This is the upright bearing on which a small dozer blade swings by 25° each way. It turns on a fixed steel pin of 7.95 mm, stands on a flat cross member (datum), and is held down by the pin's head, whose underside is 26.1 mm up. A steel plate that carries the blade is welded to its front, the plate's rear face lying 8 mm ahead of the pin's axis; a 4 mm thick steering arm is welded round it, with its top 11.3 mm above the datum. The blade's push tilts the part on its pin with 9 N·m about its middle. It works in damp soil, and 50 are made a year.

Two steel parts are welded on, so the tube is S235, which welds without fuss. Its outside is 16 mm: the front plate then touches it along its length, and a wall of 4 mm stands up to the welding. I make it 26 mm high, all that the pin's head allows less 0.1 mm of play, because height is what resists the tilting. Spread over that length, 9 N·m gives a highest pressure of 6 x 9000 / (8 x 26²) = 10 MPa in the bore, low enough for steel on a greased steel pin. Into a plain tube fresh grease can't get: the pin's head and the cross member cover both ends, and in damp soil a dry bore soon rusts. So a 2 mm grease hole leads through the rear wall into the bore, 18 mm above the datum and so clear of the steering arm and its weld. It is drilled before the bore is reamed, so that the reamer takes off its burr, and is left full of grease to keep soil out. The bore is reamed to 8.05 mm, 0.1 mm over the pin, once both parts are welded on, because the heat distorts it. Both ends have 0.5 mm chamfers outside. Paint goes on after welding and reaming, with the grease hole plugged, and the bore and both end faces masked: a coat of 0.05 mm there would use up all the play.

The model, in build123d:

```python
"""Swivel tube."""

from build123d import *

CROSS_LOW = 38
CROSS_T = 20
CROSS_TOP = CROSS_LOW + CROSS_T
KING_D = 8
SWIVEL_R = 8
SWIVEL_TOP = 84
GREASE_D = 2
GREASE_Z = 18  # above the cross member, clear of the steering arm and its weld


def outline(*corners, mode=Mode.ADD):
    """A polygon in the open sketch; a corner's third number is its radius."""
    with BuildSketch() as shape:
        Polygon(*[c[:2] for c in corners], align=None)
        for c in corners:
            if len(c) > 2:
                fillet(shape.vertices().sort_by_distance((c[0], c[1], 0))[0], c[2])
    add(shape.sketch, mode=mode)


def turned(*profile):
    """Revolves corners (diameter, z) about Z in the open part."""
    with BuildSketch(Plane.XZ) as section:
        outline(*[(c[0] / 2, *c[1:]) for c in profile])
    revolve(section.sketch, Axis.Z)


high = SWIVEL_TOP - CROSS_TOP
with BuildPart() as tube:
    turned((KING_D + 0.05, 0), (2 * SWIVEL_R - 1, 0), (2 * SWIVEL_R, 0.5), (2 * SWIVEL_R, high - 0.5), (2 * SWIVEL_R - 1, high), (KING_D + 0.05, high))
    with Locations(Plane((0, 0, GREASE_Z), z_dir=(-1, 0, 0)).location):  # grease hole, through the rear wall only
        Cylinder(GREASE_D / 2, 2 * SWIVEL_R, align=(Align.CENTER, Align.CENTER, Align.MIN), mode=Mode.SUBTRACT)

result = tube.part
```
